- End wall of a floor vehicle's welded chassis; the same piece serves front and rear. 400 a year.
- Datum: centre line x = 0, wall's inner face y = 0 (outward positive), top of the steel floor plate z = 0. Millimetres.
- Two side walls butt against the inner face, outer faces at x = ±140, up to z = 199.
- At the rear, two upright plates are welded on outside at x = ±100, up to z = 152.
- A plastic cover rests at z = 205, with M5 screws at x = ±175, y = 107; 100 N on each.
- A bought unit: M4 screws at x = ±62, z = 92 and 142.
- Antenna, M6 stud: x = 172, z = 183. Cable grommets for 30 mm holes: x = ±119, z = 175.
- M8 socket screws on the floor at x = ±42, y = 42 are tightened from above.
- Drive motors swing beyond x = ±165, up to z = 135.
- Dust and some floor spray.

The wall has to close the chassis box and also reach out to the cover's screws. One 3 mm S235 sheet with a single bend does both. It is laser-cut, welded in and coated with the chassis.

Up to z = 167 the wall is only 292 mm wide. That leaves 6 mm beyond each side wall for a weld, and 19 mm to the swinging motors. Above that it widens to 400 mm for the antenna.

The top flange ends 53 mm out. Only two 28 mm wide tabs run on to the cover's screws. At 100 N a tab sees 100 × 54 = 5.4 N m at its root, or 129 MPa on 42 mm³.

Holes for weld nuts take the M4 and M5 screws, so nobody has to hold a nut behind the wall. Two 13 mm holes in the flange let a hexagon driver down to the floor screws.

The part in build123d (millimetres):

```python
"""Bulkhead, drawn where it stands at the vehicle's front: its inner face is at y = 232, and the floor plate's top at z = 33."""

import math
from functools import cache
from build123d import *

SIDES = (1, -1)
CLEAR = {3: 3.4, 4: 4.5, 5: 5.5, 6: 6.6, 8: 9}  # ISO 273 medium
WELD_NUT = {4: (9, 3.2, 6, 0.55), 5: (10, 4, 7, 0.7), 6: (11, 5, 8, 0.75), 8: (14, 6.5, 10.5, 0.8)}  # DIN 929: flats, height, pilot, its length
WELD_HOLE = {d: nut[2] for d, nut in WELD_NUT.items()}
PLATE_T = 3
SHELL_T = 3
SHELL_Z1 = 241
SHELL_SCREWS, SHELL_TAB = [(s * 175, 339) for s in SIDES], 28
WHEEL_D = 200
AXLE_Z = WHEEL_D / 2
FLOOR_Z, FLOOR_T = 25, 8
FLOOR_TOP = FLOOR_Z + FLOOR_T
WALL_X = 140
BULK_Y, BULK_FLANGE_Y, WING_X, WING_Z = 232, 285, 200, 200
GROMMET_HOLE, GROMMET_Z, WALL_GROMMET_Y, BULK_GROMMET_X = 30, 208, 22, 119
BEAM_Y = 312
PIVOT_Z = AXLE_Z
ARM_GAP = 2
SEAT_SCREW_X = 42
SEAT_SCREW_Z = (-12, -24, -36)
UNIT_Z, UNIT_HOLES = 150, (124, 50)  # converter and safety controller, on the bulkheads
ANTENNA_AT = (172, 216)


def tand(angle):
    return math.tan(math.radians(angle))


def frame(origin, z, x=None):
    """A place whose z (and x) point the given ways."""
    return Plane(origin=origin, z_dir=z, x_dir=x).location


def drills(places, d, depth):
    """Round tools that reach from each place along its -z."""
    return [place * Pos(0, 0, -depth) * Solid.make_cylinder(d / 2, depth) for place in places]


def bent_line(points, radii, shift=0):
    """Edges along points with an arc at each corner, shifted to the left of the way they run."""
    corners = [Vector(*p) for p in points]
    ways = [(b - a).normalized() for a, b in zip(corners, corners[1:])]
    left = [Vector(-w.Y, w.X) * shift for w in ways]
    edges, start = [], corners[0] + left[0]
    for k, r in enumerate(radii):
        reach = r * tand(ways[k].get_angle(ways[k + 1]) / 2)
        enter, leave = corners[k + 1] - ways[k] * reach + left[k], corners[k + 1] + ways[k + 1] * reach + left[k + 1]
        edges += [Edge.make_line(start, enter), Edge.make_tangent_arc(enter, ways[k], leave)]
        start = leave
    return [*edges, Edge.make_line(start, corners[-1] + left[-1])]


def fold(plane, points, t, span, radius=None):
    """Sheet whose mid-line runs through points on plane, bent at each corner, and reaching over span along the normal."""
    inner = radius if isinstance(radius, list) else [radius or t] * (len(points) - 2)
    one, other = (bent_line(points, [r + t / 2 for r in inner], s * t / 2) for s in SIDES)
    with BuildPart() as sheet:
        with BuildSketch(plane.offset(min(span))):
            with BuildLine():
                add([*one, *other])
                Line(one[0] @ 0, other[0] @ 0)
                Line(one[-1] @ 1, other[-1] @ 1)
            make_face()
        extrude(amount=abs(span[1] - span[0]), dir=plane.z_dir)
    return sheet.part


def grid(holes, centre=(0, 0)):
    """The corners of a rectangle of holes."""
    return [(centre[0] + u * holes[0] / 2, centre[1] + v * holes[1] / 2) for u in SIDES for v in SIDES]


def at(points, z=0):
    return [Pos(x, y, z) for x, y in points]


BEAM_PIVOT = frame((0, BEAM_Y - ARM_GAP, PIVOT_Z), (0, 1, 0), (-1, 0, 0))
UPRIGHT = Rot(-90, 0, 0)  # from a pivot's frame, whose y is up, to one whose z is up
SEAT_FLOOR = FLOOR_TOP - PIVOT_Z
SEAT_SCREWS = [Pos(s * SEAT_SCREW_X, SEAT_FLOOR, z) * UPRIGHT for s in SIDES for z in SEAT_SCREW_Z[::2]]


def on_bulkhead(x, z):
    """A place on the front bulkhead's outer face, with its y up."""
    return frame((x, BULK_Y + PLATE_T, z), (0, 1, 0), (-1, 0, 0))


WALL_GROMMETS, BULK_GROMMETS = ([(s * off, GROMMET_Z) for s in SIDES] for off in (WALL_GROMMET_Y, BULK_GROMMET_X))
UNIT_NUTS, SHELL_NUTS = [on_bulkhead(x, z) for x, z in grid(UNIT_HOLES, (0, UNIT_Z))], at(SHELL_SCREWS, SHELL_Z1 - SHELL_T)


@cache
def make_bulkhead():
    y, top = BULK_Y + PLATE_T / 2, SHELL_Z1 - SHELL_T - PLATE_T / 2
    with BuildPart() as wall:
        add(fold(Plane.YZ, [(y, FLOOR_TOP), (y, top), (BULK_FLANGE_Y, top)], PLATE_T, (-WING_X, WING_X)))
        with BuildSketch(Plane.XZ.offset(-BULK_Y)):
            with Locations(*[(s * (WALL_X + 6 + 50), 0) for s in SIDES]):
                RectangleRounded(100, 2 * WING_Z, 12)
            with Locations(*BULK_GROMMETS):
                Circle(GROMMET_HOLE / 2)
        extrude(amount=-PLATE_T, mode=Mode.SUBTRACT)
        with BuildSketch(Plane.XY.offset(top)):  # tabs for the shell's screws
            for x, y in SHELL_SCREWS:
                SlotCenterPoint((x, (y + BULK_FLANGE_Y) / 2), (x, y), SHELL_TAB)
        extrude(amount=PLATE_T / 2, both=True)
        for places, d in ((UNIT_NUTS, WELD_HOLE[4]), (SHELL_NUTS, WELD_HOLE[5]), ([on_bulkhead(*ANTENNA_AT)], CLEAR[6])):
            add(drills(places, d, PLATE_T), mode=Mode.SUBTRACT)
        add(drills([Pos(0, 0, top - FLOOR_TOP + PLATE_T) * BEAM_PIVOT * k for k in SEAT_SCREWS[1::2]], 13, 2 * PLATE_T), mode=Mode.SUBTRACT)  # a driver reaches the M8 screws on the floor
    return wall.part


result = make_bulkhead()
```
